- A toothed belt runs flat under the deck of a movable machine. This part keeps hands, litter and fork tips off it from below.
- Datum: x from the large pulley's axis toward the motor, y from the belt's centreline, z from the floor.
- Large pulley: 82 mm across, at x 0. Small pulley: 44 across, at x 294, and up to 298 when the belt is tensioned. The lowest turning part is at z 145.
- Two steel bars, one each side, have their undersides at z 170 and inner edges at y ±113. Each has M6 threads at x 5 and 165, y ±126.
- The ends of M12 bolts lie in the bars' undersides at x 120, y ±129.
- Deck underside: z 190. The deck's opening for the belt, 110 wide with round ends, runs from x -70 to 344. Plates with their undersides at z 195 cover it up to x -55 and from x 252 to 336. The forks lift the machine at z 88, and the part must stay above that.
- Load: its own weight and a loose belt. 200 a year.

A tray screwed up under the two bars closes the belt in from below. It is one blank of 2 mm galvanised sheet, laser-cut and folded, with no welding and no coating to do.

The floor's underside lies at z 98, so the forks stay 10 mm below it when they lift the machine. There are 45 mm between the floor and the lowest turning part. The tray runs from x -60 to 335. That leaves about 17 mm beside the large pulley and 13 beside the small one with the belt fully tensioned.

The side walls turn outward into flanges under the bars, with 7.5 mm holes for the M6 screws, which forgive the folds' tolerance. A notch in each flange keeps it off the M12 bolt at x 120. No bar closes the two ends, so there the walls rise to z 188, 2 mm under the deck.

In the middle of each end wall that alone is not enough. The deck's opening runs 9 to 10 mm past the wall, so a straight edge leaves 7 mm open between the wall and the plate above, and the small pulley turns only 15 mm behind that gap when the belt is fully tensioned. ISO 13857 asks for 20 mm behind a slot of 6 to 8 mm. So each end wall has a tongue in its middle, 54 mm wide and 5 mm high, that reaches into the opening to z 193 and leaves 2 mm under the plate. It clears the opening's round end by 2 mm. On both sides of the tongue a small hole 7 mm high stays open, but from there it is 23 mm to the pulley.

The end walls are narrower than the tray, so the corners stay open by a few millimetres and all folds can be made on a plain press brake.

The model, in CadQuery:

```python
"""Belt guard."""

import cadquery as cq

DECK_Z = 195
DECK_T = 5
GUARD_X, GUARD_HALF, GUARD_Z, GUARD_FLANGE, GUARD_SCREWS = (895, 1290), 110, 98, 28, (960, 1120)  # tray under the lift's belt
GUARD_TONGUE = (54, 5)  # on each end wall, into the deck's opening: width and height
SEAT_T = 20
SHEET = 2
BOLT_Y = 129
BED_BOLTS = [(x, side * BOLT_Y) for x in (880, 1075, 1175) for side in (-1, 1)]
BEND_RADIUS = 2  # inside
BEND = BEND_RADIUS + SHEET  # outside

SEAT_Z = DECK_Z - DECK_T - SEAT_T
GUARD_SCREW_Y = GUARD_HALF + 16


def channel(plane, left, right, top):
    """Section of a sheet with both sides bent up, between the outer faces left and right."""
    r, t = BEND_RADIUS, SHEET
    return (
        plane.moveTo(left, top)
        .lineTo(left, BEND)
        .tangentArcPoint((BEND, -BEND))
        .lineTo(right - BEND, 0)
        .tangentArcPoint((BEND, BEND))
        .lineTo(right, top)
        .lineTo(right - t, top)
        .lineTo(right - t, BEND)
        .tangentArcPoint((-r, -r))
        .lineTo(left + BEND, t)
        .tangentArcPoint((-r, r))
        .lineTo(left + t, top)
        .close()
    )


def belt_guard():
    """A tray that hangs under the two bars; its ends reach up toward the deck, and a tongue on each into the deck's opening. The large pulley's axis lies at x = 955. The tray's underside, 98 above the floor, lies on z = 0."""
    left, right = GUARD_X
    inner, start, stop = GUARD_HALF - BEND - 1, left + BEND + 1, right - BEND - 1
    rise, brim = DECK_Z - DECK_T - 2 - GUARD_Z, SEAT_Z - GUARD_Z
    edge, shoulder = GUARD_HALF - SHEET + GUARD_FLANGE, brim - BEND - 1
    ears = (GUARD_SCREWS[0] - 25, GUARD_SCREWS[1] + 25)

    ends = (
        channel(cq.Workplane("XZ"), left, right, rise)
        .extrude(inner, both=True)
        .edges("|X and >Z")
        .chamfer(3)
    )
    tongues = (
        cq.Workplane("XY", origin=(0, 0, rise))
        .pushPoints([(left + SHEET / 2, 0), (right - SHEET / 2, 0)])
        .box(SHEET, *GUARD_TONGUE, centered=(True, True, False))
        .edges("|X and >Z")
        .chamfer(2)
    )
    sides = channel(
        cq.Workplane("YZ", origin=(start, 0, 0)), -GUARD_HALF, GUARD_HALF, shoulder
    ).extrude(stop - start)

    ear = (
        cq.Workplane("YZ", origin=(ears[0], 0, 0))
        .moveTo(GUARD_HALF - SHEET, shoulder)
        .lineTo(GUARD_HALF - SHEET, brim - BEND)
        .tangentArcPoint((BEND, BEND))
        .lineTo(edge, brim)
        .lineTo(edge, brim - SHEET)
        .lineTo(GUARD_HALF + BEND_RADIUS, brim - SHEET)
        .tangentArcPoint((-BEND_RADIUS, -BEND_RADIUS))
        .lineTo(GUARD_HALF, shoulder)
        .close()
        .extrude(ears[1] - ears[0])
        .edges("|Z and >Y")
        .chamfer(4)
    )
    under = cq.Workplane("XY", origin=(0, 0, brim - SHEET - 1))
    screws = (
        under.pushPoints([(x, GUARD_SCREW_Y) for x in GUARD_SCREWS])
        .circle(7.5 / 2)
        .extrude(SHEET + 2)
    )
    notches = (  # clear of the bed's bolts
        under.pushPoints([(x, edge) for x, y in BED_BOLTS if y > 0 and ears[0] < x < ears[1]])
        .rect(20, 30)
        .extrude(SHEET + 2)
        .edges("|Z")
        .fillet(3)
    )
    ear = ear.cut(screws).cut(notches)

    return ends.union(tongues).union(sides).union(ear).union(ear.mirror("XZ"))


result = belt_guard()
```
